- Fixes one foot of a guard hoop to the platform it stands on, so that a bent hoop can be changed.
- Datum: the platform's top face, z = 0; r runs outward from the robot's centre along the hoop.
- Hoop: 3 mm aluminium plate standing upright on the platform, with a 2.2 mm hole at r = 66.3, z = 6.5.
- Platform: 2 mm aluminium, with a 2.2 mm hole at r = 69.7, 4 mm to one side of the hoop's mid-plane. It ends at r = 76, and about 7 mm to that side.
- The screw through the platform comes from below.
- Load: knocks from any side when the robot topples; no figure yet.
- We need twenty a year.

Two screws at right angles have to meet in a very small space. A bent sheet angle would have thin flanges with little thread for M2, and would bend more easily in a sideways knock. A solid block gives both screws full thread, so I mill it from 6061 bar and anodise it.

It is 10 mm long, 10.5 mm high and 5 mm thick. That thickness puts its middle 4 mm from the hoop's mid-plane, over the platform's hole, with its face flat against the hoop. The hoop's screw has thread through the full 5 mm. The platform's screw has 5 mm of thread from below, in a hole drilled 1.5 mm deeper for the tap.

The two holes are offset by 1.7 mm to either side of the block's centre, so they pass each other with 1.4 mm of metal between. The corners of the upright face are rounded to 1 mm. The load is unknown, so strength is to be tested in falls.

The part in CadQuery (millimetres):

```python
"""Hoop bracket. z = 0 is the platform's top face; x runs outward from r = 68, and y = 0 is 4 mm from the hoop's mid-plane."""

import cadquery as cq

BRACKET_L, BRACKET_T, BRACKET_H, BRACKET_EDGE = 10, 5, 10.5, 1
BRACKET_HOLE_X, BRACKET_HOLE_Z, BRACKET_THREAD = 1.7, 6.5, 5
TAP_DRILL, TAP_RUN_OUT = {2: 1.6, 2.5: 2.05}, 1.5

bracket = (
    cq.Workplane("XY")
    .box(BRACKET_L, BRACKET_T, BRACKET_H, centered=(True, True, False))
    .edges("|Y")
    .fillet(BRACKET_EDGE)
    .faces("<Y")
    .workplane(origin=(0, 0, 0))
    .moveTo(-BRACKET_HOLE_X, BRACKET_HOLE_Z)
    .hole(2)  # M2, for the hoop
    .copyWorkplane(cq.Workplane("XY"))
    .moveTo(BRACKET_HOLE_X, 0)
    .circle(1)
    .cutBlind(BRACKET_THREAD)  # M2, for the platform
    .moveTo(BRACKET_HOLE_X, 0)
    .circle(TAP_DRILL[2] / 2)
    .cutBlind(BRACKET_THREAD + TAP_RUN_OUT)
)

result = bracket
```
